A servo motor stands on this part, which joins it to a right-angle gearbox. The motor shaft's clamp turns inside. Heights are in mm from the gearbox's joint face, along the motor axis.

- Motor: 130 square flange, 110 pilot, four corner M8 bolts on a 145 circle, shaft 24 x 58. The shaft's bore ends 27.5 below the joint.
- Gearbox: 82 g6 spigot, 3 high; 107 face O-ring; four M6 threads on a 94 circle, facing the sides, from 8 to 24 below the joint.
- Clamp: sweeps 73 diameter, up to 19.5. Its M8 socket screw lies parallel to a side, 9.5 high and 23 off the axis. A key must reach it from outside, and coolant must not.
- Torque: 96 Nm in a stop, either way.
- Room: 150 square, 61 high.
- Weight: the other parts make 13.4 kg; the whole must stay under 16.
- Quantity: 400 a year.

Weight decides the material. About 370,000 mm³ is 1.0 kg in 6061-T6 but 2.9 kg in steel, which would bring the gearbox to 16.3 kg. The plate is milled from solid, its two fits are turned, and it is anodised.

It is 134 mm square, to carry the 130 mm flange, and 38 mm thick. The motor shaft then reaches 58 - 38 = 20 mm below the joint and clears its bore's floor by 7.5 mm. The 110 mm recess is 20 mm deep, so the M6 heads sit inside it, under the motor. In a stop each of those screws has 96 / (4 x 0.047) = 510 N sideways to hold by friction.

The 82 mm bore fits the spigot and leaves 4.5 mm round the turning clamp. The floor is 18 mm thick, which leaves room for a 12.5 mm key hole level with the clamp screw. Its M14 x 1.5 threaded mouth takes a sealing plug. The top face has no groove for an O-ring, and a dry joint there would let coolant in to the clamp. The motor's flange therefore goes on with an unbroken ring of liquid sealant round the recess, inside the M8 holes.

The part in FreeCAD (millimetres):

```python
"""Motor adapter."""

from math import cos, radians, sin

import FreeCAD as App
import Part
from FreeCAD import Vector

EDGE = 0.5
THREADS = {4: (0.7, 3.3, 4.5, 7), 6: (1, 5, 6.6, 10), 8: (1.25, 6.8, 9, 13), 12: (1.75, 10.2, 13.5, 18), 14: (1.5, 12.5, 15.5, 21)}
TAP_LEAD = 3  # pitches of drilled hole under a thread
ROOM_D = 82
M8_DEPTH = 19
ADAPTER_SIDE, ADAPTER_T, ADAPTER_CORNER = 134, 38, 15
MOTOR_PLAY = 0.03
MOTOR_PILOT = 110 + MOTOR_PLAY
MOTOR_CIRCLE = 145
MOTOR_THREAD = 8
ADAPTER_FLOOR, ADAPTER_CIRCLE, ADAPTER_SCREW = 18, 94, (6, 40)
ACCESS_OFF = 23
ACCESS_Z = 9.5
PLUG = (14, 8)
PLUG_DEPTH = 15
DOWN = Vector(0, 0, -1)
INWARD = Vector(0, 1, 0)


def polar(r, angle):
    return r * cos(angle), r * sin(angle)


def circle_of(d, count=4, start=0):
    return [polar(d / 2, radians(start + 360 * k / count)) for k in range(count)]


ADAPTER_HOLES = THREADS[ADAPTER_SCREW[0]][2], circle_of(ADAPTER_CIRCLE)


def tapped(size, depth, point):
    pitch, drill = THREADS[size][:2]
    return [bored(d, deep, point) for d, deep in ((size, depth), (drill, depth + TAP_LEAD * pitch))]


def bored(d, depth, point, direction=DOWN):
    return Part.makeCylinder(d / 2, depth, point, direction)


half = ADAPTER_SIDE / 2
flat = half - ADAPTER_CORNER
outline = [
    (half, -flat), (half, flat), (flat, half), (-flat, half),
    (-half, flat), (-half, -flat), (-flat, -half), (flat, -half),
]
outline.append(outline[0])
plate = Part.Face(Part.makePolygon([Vector(x, y, 0) for x, y in outline]))
adapter = plate.extrude(Vector(0, 0, ADAPTER_T))

top = Vector(0, 0, ADAPTER_T)
cutters = [
    bored(ROOM_D, ADAPTER_T, top),
    bored(MOTOR_PILOT, ADAPTER_T - ADAPTER_FLOOR, top),
]
for x, y in circle_of(MOTOR_CIRCLE, start=45):
    cutters += tapped(MOTOR_THREAD, M8_DEPTH, Vector(x, y, ADAPTER_T))
for x, y in ADAPTER_HOLES[1]:
    cutters.append(bored(ADAPTER_HOLES[0], ADAPTER_T, Vector(x, y, ADAPTER_T)))

# chamfer at the lower end of the room
cutters.append(Part.makeCone(ROOM_D / 2 + EDGE, ROOM_D / 2, EDGE))

access = Vector(-ACCESS_OFF, -ADAPTER_SIDE / 2, ACCESS_Z)
cutters.append(bored(PLUG[0], PLUG_DEPTH, access, INWARD))
cutters.append(bored(THREADS[PLUG[0]][1], ADAPTER_SIDE / 2, access, INWARD))

for cutter in cutters:
    adapter = adapter.cut(cutter)

result = adapter.removeSplitter()
Part.show(result)
```
